- Leads vacuum sideways out of the foot of a hollow, standing shaft, and keeps the plug inside that foot from sliding or turning. The hose above the plug is twisted 63° each way.
- Distances are from the shaft's axis, along one cross hole, in mm.
- Plug: 7 across, 2.5 bore on the axis, M3 thread from its side to 0.3 past the axis.
- Shaft: 7 inside, 12 outside, hole 3.4.
- Clamp round the shaft: outer face at 12, hole 3.4.
- Beyond the clamp, a nipple 2.5 across, seated 5 deep, takes the next hose.
- Room there: 4.25 below the hole's centre, 4.75 above, 4.5 in front, which is to one side of the hole. The floor and the wall on that side come off before a spanner goes in.
- 80 kPa below the room; no passage narrower than 1.5.
- It must come out by spanner before the clamp is removed.
- Two a robot, 600 a year.

A hollow screw does both jobs: it carries the air, and it pins the plug through clamp and shaft. Its shank is 11.5 long, so from the clamp's face it ends 0.5 short of the axis, inside the plug's 2.5 bore. About 2.2 mm of M3 thread engages all round, with sealant in it.

The bore is 1.5, the least allowed, because the thread's root is only about 2.4 across and keeps a wall of 0.45.

The head is 7 across and 6.5 long. That holds the 5 deep nipple seat and stays 0.75 above the floor of its room. Two flats, 6 apart, take the spanner and leave 1.75 of wall beside the nipple.

Brass C360 turns and drills cleanly at these small sizes. The stem is nickel plated.

The part in OpenSCAD (millimetres):

```openscad
// Hose stem. Screwed through the clamp and the shaft's wall into the plug, with thread sealant; it comes out before the clamp comes off.
// z = 0 is the clamp's outer face, 12 from the shaft's axis; the shank points down, toward that axis.

$fn = 96;
eps = 0.01;

nipple_d = 2.5;
nipple_root = 5;

stem_d = 3;
stem_length = 11.5;
stem_head = 7;
stem_flats = 6;
stem_high = 6.5;
stem_bore = 1.5;


// A cylinder between two levels.
module rod(d, z0, z1) {
    translate([0, 0, min(z0, z1)])
        cylinder(d = d, h = abs(z1 - z0));
}

// A blind hole down from the mouth, with the drill's point.
module drilling(d, mouth, end) {
    rotate_extrude()
        polygon([
            [0, end - 0.3 * d],
            [d / 2, end],
            [d / 2, mouth + eps],
            [0, mouth + eps]
        ]);
}

// A screw's shank below z = 0, chamfered at its end.
module shank(size, length) {
    c = 0.1 * size;
    rotate_extrude()
        polygon([
            [0, -length],
            [size / 2 - c, -length],
            [size / 2, -length + c],
            [size / 2, eps],
            [0, eps]
        ]);
}

// A round head with two flats that face along y.
module head(d, across, high) {
    linear_extrude(high)
        intersection() {
            circle(d = d);
            square([2 * d, across], center = true);
        }
}


difference() {
    union() {
        shank(stem_d, stem_length);
        head(stem_head, stem_flats, stem_high);
    }
    rod(stem_bore, -stem_length - eps, stem_high + eps);
    drilling(nipple_d, stem_high, stem_high - nipple_root);
}
```
